We need the top and both sides of a benchtop hot plate's console. Datum: bottom front edge, mid-width; y rearward, z up.

- Front panel: 247 mm wide, upper corners rounded 18.5, leaning back 33° from z 13 to the top at z 106.
- Chassis, from below: M4 nuts at y 45, 145, 245, z 9.5 on each side; rear wall y 273.5 to 275, with 4.5 mm holes at x −80, 0, 80, z 96.5.
- Hot head: four M4 screws, x ±42, y 103 and 247; at worst 35 N down on each rear one (weight 12, open lid 8, push 15).
- Leads: 30 mm grommet at x 0, y 175, inside a 76 mm tube. Tugs must stop here.
- Rocker: right side, y 48, z 43, cut-out 22 × 28.5.
- Earth stud M4: x 60, y 205.

Rocker and grommet clip into 1.5 mm panels. 300 yearly, no dies.

The cover has to close over a loaded chassis, carry the hot head and hold two clip-in parts. With no money for dies, I laser-cut it from DC01 steel, fold it and powder coat it. The sheet is 1.5 mm because rocker and grommet clip into that gauge.

It is an inverted U, open below, in front and behind. The 20 mm shoulders leave 18.5 mm inside, which matches the front panel's corners.

The top's rear edge turns down into a flange 200 mm wide and 16 mm deep. It stiffens the edge behind the head's rear screws and holds clinch nuts for the three rear screws. Its face stands 0.35 mm from the chassis wall, which leaves room for both coats of powder. A 2 mm relief slot at each end lets the bend stop without tearing the top.

Two pairs of slots inside the tube's circle take cable ties, so a tug on a lead ends at the cover.

CAD program (CadQuery, mm):

```python
"""Cover."""

from math import cos, radians, sin
import cadquery as cq

CLEAR = {3: 3.4, 4: 4.5, 5: 5.5}  # clearance holes
CLINCH = {3: 4.2, 4: 5.4, 5: 6.4}  # holes for clinch nuts and standoffs
SHEET, BEND_R = 1.5, 1.5
WIDTH, DEPTH, HEIGHT, SHOULDER_R, LIP, LEAN = 250, 275, 106, 20, 13, 33
SWITCH_AT, SWITCH_CUT = (48, 43), (22.2, 28.8)  # 22 x 28.5; its snaps need 1.5, so the edge is masked on both faces
FLANGE_H = 16
FLANGE_GAP = 0.35
SIDE_SCREWS = [(y, 9.5) for y in (45, 145, 245)]
REAR_FLANGE_W, BEND_RELIEF, REAR_SCREWS = 200, 2, [(x, HEIGHT - 9.5) for x in (-80, 0, 80)]  # the cover's flange holds the rear wall
TIE_SLOT, TIE_PITCH = (10, 3), 7  # pairs of slots for cable ties
COVER_TIES = [(0, 149, 90), (-26, 175, 0)]  # inside the lead tube; they keep a pull off the terminals and probes
COVER_EARTH = (60, 205)
HEAD_Y = 175
POSTS = (84, 144)
GROMMET_HOLE = 30
FOLD = SHEET + BEND_R
SLOPE = (HEIGHT - LIP) / cos(radians(LEAN))
COVER_REAR = DEPTH - SHEET - FLANGE_GAP - FOLD

front = (
    cq.Workplane("YZ")
    .polyline([(0, LIP), (SLOPE * sin(radians(LEAN)), HEIGHT), (0, HEIGHT)])
    .close()
    .extrude(WIDTH, both=True)
)
form = (
    cq.Workplane("XZ")
    .rect(WIDTH, HEIGHT, centered=(True, False))
    .extrude(-DEPTH)
    .edges("|Y and >Z")
    .fillet(SHOULDER_R)
    .cut(front)
)
skin = [f for f in form.faces().vals() if abs(f.normalAt().y) < 0.01 and f.Center().z > LIP]
sheets = [f.thicken(-SHEET) for f in skin]
cover = cq.Workplane(obj=sheets[0].fuse(*sheets[1:]))

# holes in the top
cover = cover.cut(
    cq.Workplane("XY", origin=(0, HEAD_Y, HEIGHT))
    .circle(GROMMET_HOLE / 2)
    .rect(*POSTS, forConstruction=True)
    .vertices()
    .circle(CLEAR[4] / 2)
    .extrude(-SHEET)
)
cover = cover.cut(cq.Workplane("XY", origin=(0, 0, HEIGHT)).moveTo(*COVER_EARTH).circle(2).extrude(-SHEET))
tie_slots = cq.Workplane("XY", origin=(0, 0, HEIGHT)).rarray(1, TIE_PITCH, 1, 2).slot2D(*TIE_SLOT).extrude(-SHEET)
for x, y, turn in COVER_TIES:
    cover = cover.cut(tie_slots.rotate((0, 0, 0), (0, 0, 1), turn).translate((x, y, 0)))

# side screws and switch
cover = cover.cut(cq.Workplane("YZ").pushPoints(SIDE_SCREWS).circle(CLEAR[4] / 2).extrude(WIDTH, both=True))
cover = cover.cut(cq.Workplane("YZ").moveTo(*SWITCH_AT).rect(*SWITCH_CUT).extrude(WIDTH))

# rear edge, with bend reliefs
rear = cq.Workplane("XY", origin=(0, COVER_REAR, HEIGHT))
cover = cover.cut(
    rear.rect(REAR_FLANGE_W + 2 * BEND_RELIEF, FLANGE_H, centered=(True, False)).extrude(-SHEET)
)
cover = cover.cut(
    cq.Workplane("XY", origin=(0, COVER_REAR, HEIGHT))
    .rarray(REAR_FLANGE_W + BEND_RELIEF, 1, 2, 1)
    .slot2D(2 * BEND_RELIEF, BEND_RELIEF, 90)
    .extrude(-SHEET)
)

# rear flange
bend = (
    cq.Workplane("XZ", origin=(0, COVER_REAR, 0))
    .moveTo(0, HEIGHT - SHEET / 2)
    .rect(REAR_FLANGE_W, SHEET)
    .revolve(90, (0, HEIGHT - FOLD, 0), (-1, HEIGHT - FOLD, 0))
)
flange = (
    cq.Workplane("XZ", origin=(0, COVER_REAR + FOLD, 0))
    .moveTo(0, HEIGHT - (FOLD + FLANGE_H) / 2)
    .rect(REAR_FLANGE_W, FLANGE_H - FOLD)
    .pushPoints(REAR_SCREWS)
    .circle(CLINCH[4] / 2)
    .extrude(SHEET)
)

result = cover.union(bend).union(flange)
```
